A small quadcopter carries its battery on a flat anodised deck, under a tight strap. Two identical pads, one each side of the centreline, must keep the pack from sliding and off the metal.

- Datum: centre of the battery seat, x across, y forward. The second pad is the first turned by 180 degrees.
- Packs are 30 mm wide, 60 to 75 mm long and up to 110 g. They lie along y or, if long, along x.
- Keep off the flush screw heads, 4.5 mm across, at (0, −8.7), (0, 27.3), (±18.0, 9.3) and (±9.6, −25.5).
- Strap rails stand beyond x = ±18.3. For a pack along x they are turned, and stand beyond y = ±18.3. There they bridge the deck between x = ±13.5, with 4 mm of height beneath, through which the 1.1 mm strap also passes.
- The strap presses the pack down with 66 N.
- The pads must stay on the deck when the pack is lifted off.
- Dry air, 0 to 40 °C.
- 10,000 pads a year.

Grip and a little give are wanted, on a flat face, from a piece that stays put. Silicone sheet with an adhesive backing does this without any fastener, and a constant 1.5 mm thickness lets a steel-rule die cut the whole shape in one stroke.

The pad is a shallow C, 41.7 mm long, with its open side toward the centreline. It reaches from x = 3.2 to 12 mm, so it stays under a 30 mm pack that lies lengthwise. Its middle band starts at 6.2 mm and leaves almost 4 mm to the screw head on the centreline. The outline is symmetrical fore and aft, so one die serves both sides. The ends reach y = ±20.9 mm and so lie under the rails when these are turned; pad and strap together take 2.6 of the 4 mm there.

Each pad has about 242 mm² of face. The strap's 66 N over two pads gives 0.14 MPa, or 0.19 MPa under a crosswise pack, a light load for the sheet. All corners have a 0.6 mm radius, and the ends are cut at a slant.

The part in build123d (millimetres):

```python
"""Battery pad."""

from functools import cache
from build123d import *

PAD_T, PAD_RADIUS = 1.5, 0.6
PAD_HALF = [(12, 0), (12, 16.3), (3.2, 21.3), (3.2, 16), (6.2, 13.5), (6.2, 0)]


def outline(plane, points, radius=0):
    turning = sum(a[0] * b[1] - a[1] * b[0] for a, b in zip(points, points[1:] + points[:1]))
    with BuildSketch(plane) as sketch:
        Polygon(*(points if turning > 0 else points[::-1]), align=None)
        if radius:
            fillet(sketch.vertices(), radius)
    return sketch.sketch


PAD_OUTLINE = PAD_HALF[1:-1] + [(x, -y) for x, y in reversed(PAD_HALF[1:-1])]


@cache
def make_battery_pad():
    with BuildPart() as pad:
        extrude(outline(Plane.XY, PAD_OUTLINE, PAD_RADIUS), PAD_T)
    return pad.part


result = make_battery_pad()
```
